A servo motor's pinion, with 14 teeth of module 1, a profile shift of +0.4 and an 11 mm face, drives this wheel in a robot's forearm gearbox. The two axes are 52 mm apart. The wheel sits on a 12.03 mm shaft seat against a 14 mm shoulder, with a 4 x 4 x 10 parallel key. There is a wall 11 mm behind that shoulder, and a turning gear rim ends 2 mm in front of it. Beside the wheel a 40 mm hub turns on an axis 68.1 mm away. The motor gives 1.6 Nm at its peak, in either direction. The room is filled with grease, and 600 wheels are needed each year.

Twice 52 mm at module 1, less 14, makes 90 teeth, a ratio of 6.43:1. The shift is -0.4, the counterpart of the pinion's, so the centres stay at 52 mm. The tips then measure 91.2 mm and pass the neighbouring hub with 2.5 mm to spare.

The face is 9 mm wide, which leaves 2 mm to the wall and 2 mm to the rim in front. The load is light: 1.6 / 0.007 = 229 N on the teeth.

I leave the disc solid. It weighs about 0.43 kg, and a plain blank is quick to turn and stays flat in hardening. The bore is 12.00 mm, so the shaft's seat gives 0.03 mm of interference, and a keyway is broached through. The material is 16MnCr5, case-hardened, with bore and flanks ground.

The part in build123d (millimetres):

```python
"""Roll first wheel."""

import math
from collections import namedtuple
from build123d import *

Round = namedtuple("Round", "start outside inside edge", defaults=((), 0.5))  # steps (diameter, up to z); a pair of diameters is a cone
Gear = namedtuple("Gear", "module teeth shift", defaults=(0,))
Key = namedtuple("Key", "width height length in_shaft in_hub")
THINNING, MOST_THINNING = 0.02, 0.03  # of each spur tooth: a share of its module, and the limit
KEY_4 = Key(4, 4, 10, 2.5, 1.8)


def polar(radius, angle, centre=(0, 0)):
    return centre[0] + radius * math.cos(math.radians(angle)), centre[1] + radius * math.sin(math.radians(angle))


def tip(gear):
    return gear.module * (gear.teeth + 2 + 2 * gear.shift)


ROLL_FIRST = Gear(1, 90, -0.4)
ROLL_FIRST_BLANK = Round(0, [(tip(ROLL_FIRST), 9)], [(12, 9)])


def half_section(points):
    """The face in the XZ plane through points (radius, z)."""
    return Face(Wire.make_polygon([(r, 0, z) for r, z in points]))


def lathe_points(shape):
    """The half section (radius, z) of a turned piece, with a lead-in on every outer corner."""
    def side(steps):
        z, points = shape.start, []
        for d, end in steps:
            first, last = d if isinstance(d, tuple) else (d, d)
            points += [(first / 2, z), (last / 2, end)]
            z = end
        return points
    raw = side(shape.outside) + side(shape.inside or [(0, shape.outside[-1][1])])[::-1]
    raw = [Vector(p) for p, q in zip(raw, raw[1:] + raw[:1]) if p != q]
    points = []
    for before, p, after in zip(raw[-1:] + raw[:-1], raw, raw[1:] + raw[:1]):
        a, b = before - p, after - p
        size = min(shape.edge, 0.4 * a.length, 0.4 * b.length)
        square = p.X > 0 and b.cross(a).Z > 0 and abs(a.dot(b)) < 1e-6
        if square and abs(a.X + b.X) < 0.8:  # a low step is a ramp
            points.append(p + Vector(0, math.copysign(min(1, 0.4 * abs(a.Y + b.Y)), a.Y + b.Y)))
        else:
            points += [p + a.normalized() * size, p + b.normalized() * size] if square and size > 0.15 else [p]
    return [(p.X, p.Y) for p in points]


def section_of(shape):
    return half_section(lathe_points(shape))


def thinning(gear):
    return min(THINNING * gear.module, MOST_THINNING)


def half_tooth(module, teeth, shift, thinner, radius):
    """Half the angle that a 20 degree involute tooth takes up at a radius."""
    pressure = math.radians(20)
    roll = math.acos(min(1, module * teeth / 2 * math.cos(pressure) / radius))
    return math.degrees((math.pi / 2 + 2 * shift * math.tan(pressure) - thinner / module) / teeth + math.tan(pressure) - pressure - math.tan(roll) + roll)


def cut_teeth(gear, start, end):
    """Spur teeth between two heights; the first tooth lies on +x."""
    outer = tip(gear) / 2 + 0.05
    root = tip(gear) / 2 - 2.25 * gear.module
    foot = max(root, gear.module * gear.teeth / 2 * math.cos(math.radians(20)))
    steps = 4 if gear.teeth < 60 else 2  # two arcs to a flank, or one, follow the involute within 0.01
    flank = [(r, half_tooth(*gear, thinning(gear), r)) for r in (foot + (outer - foot) * (k / steps) ** 1.5 for k in range(steps + 1))]
    pitch = 360 / gear.teeth
    with BuildSketch(Plane.XY.offset(start), mode=Mode.PRIVATE) as gap:
        with BuildLine():
            left, right = [polar(r, a) for r, a in flank], [polar(r, pitch - a) for r, a in flank]
            for k in range(0, steps, 2):
                ThreePointArc(*left[k:k + 3])
                ThreePointArc(*right[k:k + 3])
            Polyline(left[-1], polar(outer + 1, pitch / 2), right[-1])
            Polyline(left[0], *([polar(root, flank[0][1]), polar(root, pitch - flank[0][1])] if foot > root else []), right[0])
        make_face()
    cutter = Solid.extrude(gap.sketch.face(), (0, 0, end - start))
    add([Rot(Z=pitch * k) * cutter for k in range(gear.teeth)], mode=Mode.SUBTRACT, clean=False)


def keyway(key, diameter, start, end):
    with Locations((0, 0, start)):
        Box(diameter / 2 + key.in_hub, key.width, end - start, align=(Align.MIN, Align.CENTER, Align.MIN), mode=Mode.SUBTRACT)


blank = ROLL_FIRST_BLANK
gear = ROLL_FIRST
key = KEY_4

diameter, end = blank.inside[-1]
with BuildPart() as wheel:
    revolve(section_of(blank), Axis.Z)
    keyway(key, diameter, blank.start, end)
    cut_teeth(gear, blank.start - 1, end + 1)

result = wheel.part
```
